- A stub pivot on a subsea manipulator's wrist block, opposite the driven side of the joint. It also turns an angle sensor.
- Datum: the block's face; z outward.
- Block: aluminium, with a 20.00 mm bore 18 mm deep. The pivot must stay fixed in it.
- The moving cheek carries a PTFE-lined bush, 20 mm bore, from z = 1.5 to 9.5.
- The sensor's body starts at z = 13.5. Its 6 mm spindle reaches down to z = 5.5, and must turn with the block without slip.
- Radial load up to 2.5 kN, when the wrist's other axis stalls at 210 N m across bearings about 100 mm apart, with its share of the load that stalls it. Swings ±60°.
- Seawater.
- Four a year.

Two fits on one short pin settle this part: tight in the block, free in the bush. It is turned from stainless 316 and ground, because the lined bush wants a smooth journal that will not rust.

The inner 15 mm is 20.04 mm in diameter, a 0.04 mm press fit in the aluminium. Near the face it tapers to 19.95 mm, which runs in the bush with 0.05 mm of play. Chamfers at both ends help it into bore and bush.

It ends at z = 12.5, which is 1 mm short of the sensor. A 6.1 mm hole 9 mm deep takes the spindle. The 0.1 mm gap is for retaining compound, so the sensor can be set to zero before it cures.

At 2.5 kN the bush carries 2,500 / (20 × 8) = 15.6 MPa.

The model, in build123d:

```python
"""Trunnion."""

import math
from build123d import *

PLAY = 0.05  # of a running or sliding fit, off the shaft
LEAD_IN = 0.5
POT_FLAT = 12
WRIST_BUSH = (20, 26, 8)
FORK_GAP = 53.5
WRIST_CHEEK_T = 24
BLOCK_R = 52
FACING = {"+x": Rot(0, 90, 0), "-x": Rot(0, -90, 0), "+y": Rot(-90, 0, 0), "-y": Rot(90, 0, 0), "+z": Rot(0, 0, 0), "-z": Rot(180, 0, 0)}
BELOW = (Align.CENTER, Align.CENTER, Align.MAX)
CENTRE = [(0, 0)]


def spots(way, level, points=CENTRE):
    """Places on the face that looks that way, each with z out of the face; points give the other two coordinates."""
    k = "xyz".index(way[1])
    return [Pos(*p[:k], level, *p[k:]) * FACING[way] for p in points]


def rounded_path(corners, closed=True):
    """Lines through the corners (u, v) or (u, v, radius), with an arc at each that has a radius."""
    points, stops = [Vector(*c[:2]) for c in corners], []
    for k, (p, c) in enumerate(zip(points, corners)):
        if len(c) < 3 or not c[2]:
            stops.append([p])
            continue
        a, b = (points[k - 1] - p).normalized(), (points[(k + 1) % len(points)] - p).normalized()
        half = math.acos(a.dot(b)) / 2
        stops.append([p + a * c[2] / math.tan(half), p + (a + b).normalized() * c[2] * (1 / math.sin(half) - 1), p + b * c[2] / math.tan(half)])
    edges = []
    for k, stop in enumerate(stops):
        if len(stop) == 3:
            edges.append(Edge.make_three_point_arc(*stop))
        following = stops[(k + 1) % len(stops)][0]
        if (closed or k + 1 < len(stops)) and (following - stop[-1]).length > 1e-6:
            edges.append(Edge.make_line(stop[-1], following))
    return Wire(edges)


def outline(corners):
    return Face(rounded_path(corners))


def turned(profile):
    """Revolves (radius, z) corners about z."""
    with BuildSketch(Plane.XZ) as section:
        add(outline(profile))
    revolve(section.sketch, Axis.Z)


def low_end(r, z, size=LEAD_IN):
    return [(r - size, z), (r, z + size)]


def high_end(r, z, size=LEAD_IN):
    return [(r, z - size), (r - size, z)]


def drilled(places, d, depth):
    with Locations(*places):
        Cylinder(d / 2, depth, align=BELOW, mode=Mode.SUBTRACT)


TRUNNION_R, TRUNNION_OUT = (WRIST_BUSH[0] - PLAY) / 2, FORK_GAP - BLOCK_R + WRIST_CHEEK_T - POT_FLAT - 1
TRUNNION = [(0, -16), *low_end(10.02, -16), (10.02, -1), (TRUNNION_R, 0), *high_end(TRUNNION_R, TRUNNION_OUT), (0, TRUNNION_OUT)]

with BuildPart() as trunnion:
    turned(TRUNNION)
    drilled(spots("+z", TRUNNION_OUT), 6.1, 9)

result = trunnion.part
```
